- Carries drive from a belt pulley to a mitre gear in a robot's wrist.
- Datum, mm: the gears' common apex; distances run outward along the shaft.
- Mitre gear: bore 8 with a 2 mm keyway, from 7.6 to 21, then a 0.5 shim.
- Bearing 10 x 19 x 5 from 23 to 28.
- Lip seal 10 x 16 x 4 from 29 to 33.
- Bearing 8 x 19 x 6 from 36 to 42.
- Pulley: bore 8 with a 2 mm keyway, from 42 to 49.5.
- Gear and pulley are each drawn up by an M3 end screw and washer.
- Torque up to 1.2 N m, reversing; about 8,400 rpm.
- Grease on the gear side, a dry belt on the other.
- Make 200 a year.

The neighbours leave little freedom in diameter, so the work is in shoulders and surfaces. A Ø12.5 collar from 21.5 to 23 mm locates the gear's shim on one face and the first bearing on the other. The Ø10 length carries that bearing and the seal, and its step to Ø8 at 36 mm stops the second bearing.

Both ends stop 0.3 mm inside the hub faces, so the end washers pull on the hubs and not on the shaft. The key seats are 1.2 mm deep and open at the ends.

At a key seat about Ø6.8 remains, less the M3 hole: 1.2 N m gives some 20 MPa in torsion. I choose 42CrMo4 less for strength than for hardening, since the seal's lip would groove a soft track at this speed. The shaft is turned from bar, its key seats are milled, the Ø10 length is induction hardened, and the seats are ground last.

A grinding wheel cannot leave a square corner. With a 0.2 mm radius at the collar, the gear's shim, which has 0.05 mm of room round the shaft, would stand some 0.07 mm off its face. So relief grooves 1 mm wide and 0.2 mm deep are turned at the foot of the three shoulders: from 20.5 to 21.5, 23 to 24 and 36 to 37 mm. They leave at least Ø7.6, where torsion gives some 14 MPa, less than at the key seats.

The first groove spans the whole shim, which can drop 0.25 mm off centre, on to the radius that the turning tool leaves in the groove's corner. This groove therefore also runs 0.2 mm into the collar's face and tapers out at Ø9. The shim bears flat outside that, and reaches no further than the collar's edge.

CAD program (CadQuery, mm):

```python
"""Cross shaft."""

import math
import cadquery as cq

PITCH = {3: 0.5, 4: 0.7, 5: 0.8}
DRILL_POINT = 0.3  # height of a drill's point, in diameters
TAP_LEAD = 2  # pitches drilled past the thread
LEAD_IN = 0.5
CROSS_BEARING = (10, 19, 5)
PULLEY_BEARING = (8, 19, 6)
SEAM_Y = 42
SHAFT_D = 8
HUB_L = 7.5
KEY_W = 2
KEY_L = 6
KEY_SEAT = 1.2
KEY_Z = -3.8
END_GAP = 0.3
END_THREAD = 7
MITRE_TOE = 7.6
MITRE_BACK = 21
SHIM = (8.1, 12, 0.5)  # behind each mitre gear, picked from 0.3 to 0.7 in steps of 0.05 to set its mounting distance
CROSS_COLLAR_D = 12.5
RELIEF_W, RELIEF_DEPTH = 1, 0.2  # grooves at the shoulders, where the grinding wheel runs out
FACE_RELIEF_D = 9  # the groove under the gear's shim also runs into the collar's face, and tapers out here
CROSS_BEARING_Y = 23
PULLEY_BEARING_Y = SEAM_Y - PULLEY_BEARING[2]
CROSS_ENDS = (MITRE_TOE + END_GAP, SEAM_Y + HUB_L - END_GAP)


def turned(*points):
    """A solid of revolution about z, from (radius, z) points."""
    return cq.Workplane("XZ").polyline(points).close().revolve(360, (0, 0, 0), (0, 1, 0))


def tapped(d, depth):
    """The room of a blind tapped hole below z = 0."""
    core, floor = (d - PITCH[d]) / 2, depth + TAP_LEAD * PITCH[d]
    return turned((0, 0), (d / 2, 0), (d / 2, -depth), (core, -depth), (core, -floor), (0, -floor - 2 * core * DRILL_POINT))


def stub(shoulder, end):
    """The outline of an 8 mm shaft's end, with its lead-in, and the relief groove at its shoulder."""
    r, lead_in = SHAFT_D / 2, math.copysign(LEAD_IN, end - shoulder)
    foot = shoulder + math.copysign(RELIEF_W, end - shoulder)
    return [(r - RELIEF_DEPTH, shoulder), (r - RELIEF_DEPTH, foot), (r, foot), (r, end - lead_in), (r - LEAD_IN, end), (0, end)]


def shaft_end():
    """What the end screw and the key take out of a shaft that ends on z = 0; the key seat is on +x."""
    key_seat = (
        cq.Workplane("YZ", origin=(SHAFT_D / 2 - KEY_SEAT, 0, 0))
        .slot2D(KEY_L - 2 * (KEY_Z + END_GAP), KEY_W, 90)
        .extrude(KEY_W)
    )
    return tapped(3, END_THREAD).union(key_seat)


collar, track, back = CROSS_COLLAR_D / 2, CROSS_BEARING[0] / 2, MITRE_BACK + SHIM[2]
shaft = turned(
    *stub(back, CROSS_ENDS[0])[::-1],
    (SHAFT_D / 2 - RELIEF_DEPTH, back + RELIEF_DEPTH),
    (FACE_RELIEF_D / 2, back),
    (collar, back),
    (collar, CROSS_BEARING_Y),
    (track - RELIEF_DEPTH, CROSS_BEARING_Y),
    (track - RELIEF_DEPTH, CROSS_BEARING_Y + RELIEF_W),
    (track, CROSS_BEARING_Y + RELIEF_W),
    (track, PULLEY_BEARING_Y - 1),
    (track - 0.3, PULLEY_BEARING_Y),
    *stub(PULLEY_BEARING_Y, CROSS_ENDS[1]),
)

result = (
    shaft
    .cut(shaft_end().rotate((0, 0, 0), (1, 0, 0), 180).translate((0, 0, CROSS_ENDS[0])))
    .cut(shaft_end().translate((0, 0, CROSS_ENDS[1])))
)
```
